- Closes the side of a round robot base between two wheels, and keeps fingers off the wiring. It comes off for service.
- Datum: the base's axis and the deck's underside, 54 mm above the floor; angles from the middle between the wheels.
- Deck: edge at radius 98.5 mm, with 3.4 mm holes at radius 93.5 mm, ±41°.
- Wheels: 48 mm across, axles at ±60° and 30 mm below the datum, from radius 84 to 104 mm. They must run free.
- Room: inside radius 125 mm, and clear of 1 mm joints in the floor.
- Load: knocks and handling only. Dry rooms.
- 15 a year.

The piece is a curved shell seen from outside, needed in small numbers, so I sinter it in white PA12. It is built upside down, which turns the visible face downward, where it comes out smoothest.

It spans 88°. Its ends then pass the wheels with 2.5 mm to spare at the tightest place, radius 96 mm. The outer face starts flush with the deck's edge at 98.5 mm and swells to 110.5 mm at the lower edge, 39 mm down, which leaves 15 mm above the floor.

The wall is about 1.6 mm. A 2 mm flange runs inward under the deck to radius 89.5 mm, and a wall closes each end; both stiffen the thin arc. Two bosses, 8.4 mm across, reach 7 mm down at the deck's holes. They take melted-in M3 inserts, because these screws are undone often.

CAD program (build123d, mm):

```python
"""Skirt. One arc between two wheels, centred on x; z = 0 is its top."""

import math
from build123d import *

WALL = 1.6
M3_INSERT = 4
DECK_Z = 58
DECK_T = 4
DECK_R = 98.5
DECK_UNDER = DECK_Z - DECK_T
SKIRT_R, SKIRT_WAIST, SKIRT_Z, SKIRT_ARC = 110.5, (106.5, 38), 15, 88
RIM_SCREW_R, RIM_SCREW_ANGLE = 93.5, 19
TOP = (Align.CENTER, Align.CENTER, Align.MAX)


def polar(r, angle, z=0):
    return (r * math.cos(math.radians(angle)), r * math.sin(math.radians(angle)), z)


waist, low = (SKIRT_WAIST[0], SKIRT_WAIST[1] - DECK_UNDER), SKIRT_Z - DECK_UNDER
flange_r, flange_t, end_r = 89.5, 2, 96
screw_angle = 60 - RIM_SCREW_ANGLE
with BuildPart() as skirt:
    with BuildSketch(Plane.XZ.rotated((0, 0, -SKIRT_ARC / 2))):
        with BuildLine():
            ThreePointArc((DECK_R, 0), waist, (SKIRT_R, low))
            Polyline((SKIRT_R, low), (end_r, low), (end_r, -flange_t), (flange_r, -flange_t), (flange_r, 0), (DECK_R, 0))
        make_face()
    revolve(axis=Axis.Z, revolution_arc=SKIRT_ARC)
    with BuildSketch(Plane.XZ.rotated((0, 0, -SKIRT_ARC / 2 + 1))):
        with BuildLine():
            ThreePointArc((DECK_R - 0.4, -flange_t), (waist[0] - WALL, waist[1]), (SKIRT_R - WALL, low - 1))
            Polyline((SKIRT_R - WALL, low - 1), (flange_r, low - 1), (flange_r, -flange_t), (DECK_R - 0.4, -flange_t))
        make_face()
    revolve(axis=Axis.Z, revolution_arc=SKIRT_ARC - 2, mode=Mode.SUBTRACT)
    with Locations(*[polar(RIM_SCREW_R, side * screw_angle) for side in (-1, 1)]):
        Cylinder(4.2, 7, align=TOP)
        Cylinder(M3_INSERT / 2, 6, align=TOP, mode=Mode.SUBTRACT)

result = skirt.part
```
